- Job: seals the liquid in a 1 mL syringe, pushes it out, and holds a set dose by friction. Its front edge is read against the scale.
- Datum: front of the rod's pushing plate, 4.4 mm across.
- From there the rod has a neck, 1.8 mm thick and 2.1 mm long, then a head of 2.6 mm for 0.6 mm, narrowing to 1.4 mm at 4.1 mm. The rod must also pull the stopper back.
- Runs in a polished, silicone-oiled bore of 4.70 ±0.05 mm.
- At zero, the bore's flat floor is 6.3 mm from the datum, with a 0.25 mm corner radius.
- Worst push: 20 N, which is 11.5 bar.
- Sterilised with ethylene oxide; used once.
- Moulding holds ±0.15 mm on soft parts.
- Quantity: 50 million a year.

Only a soft, springy material seals over these tolerances, so I choose black synthetic polyisoprene rubber, compression moulded. Three ribs have a free diameter of 5.1 mm. The bore squeezes them by 7.8%, and by 4.0 to 11.4% at the limits. The front rib seals the liquid; the two behind keep the stopper square. Between them the waist is 4.1 mm, clear of the bore, so only the ribs drag.

The length is 6.3 mm with a flat front, which lands on the floor and leaves little liquid behind. The socket copies the rod's neck and head, with 0.05 mm of relief round the head so that the middle rib can give inward. Its 1.8 mm mouth stretches by 44% over the head, and by half when it strips off the 2.7 mm moulding pin. In the bore the rubber can't spread, so the head stays in. The mould parts at the rear face, which keeps flash off the ribs.

CAD program (OpenSCAD, mm):

```openscad
// Stopper.

$fn = 96;

STOPPER_LENGTH = 6.3;
WAIST_D = 4.1;
SEAL_RIBS = [[0, 1.3], [1.9, 2.9], [5.3, STOPPER_LENGTH]];
SEAL_D = 5.1;  // free size; the bore squeezes it 8%
SEAL_R = 0.4;
SOCKET_RELIEF = 0.05;  // round the rod's head, so that the middle rib can give inward
HEAD_D = 2.6;
HEAD_TIP_D = 1.4;
HEAD_LAND = 0.6;
HEAD_LENGTH = 2;
NECK_D = 1.8;
NECK_LENGTH = 2.1;
EPS = 0.01;

// Half of the rod's neck and barbed head; with relief round the head, the stopper's socket.
module head_outline(relief = 0) {
    top = NECK_LENGTH + HEAD_LENGTH;
    head_r = HEAD_D / 2 + relief;
    polygon([
        [0, -EPS], [NECK_D / 2, -EPS], [NECK_D / 2, NECK_LENGTH], [head_r, NECK_LENGTH],
        [head_r, NECK_LENGTH + HEAD_LAND], [HEAD_TIP_D / 2 + relief, top], [0, top]
    ]);
}

// Half section of a seal rib, rooted inside the waist.
module rib_outline(low, high) {
    root = WAIST_D / 4;
    offset(r = SEAL_R) offset(delta = -SEAL_R)
        translate([root, low])
            square([SEAL_D / 2 - root, high - low]);
}

rotate_extrude()
    difference() {
        union() {
            square([WAIST_D / 2, STOPPER_LENGTH]);
            for (rib = SEAL_RIBS)
                rib_outline(rib[0], rib[1]);
        }
        head_outline(SOCKET_RELIEF);
    }
```
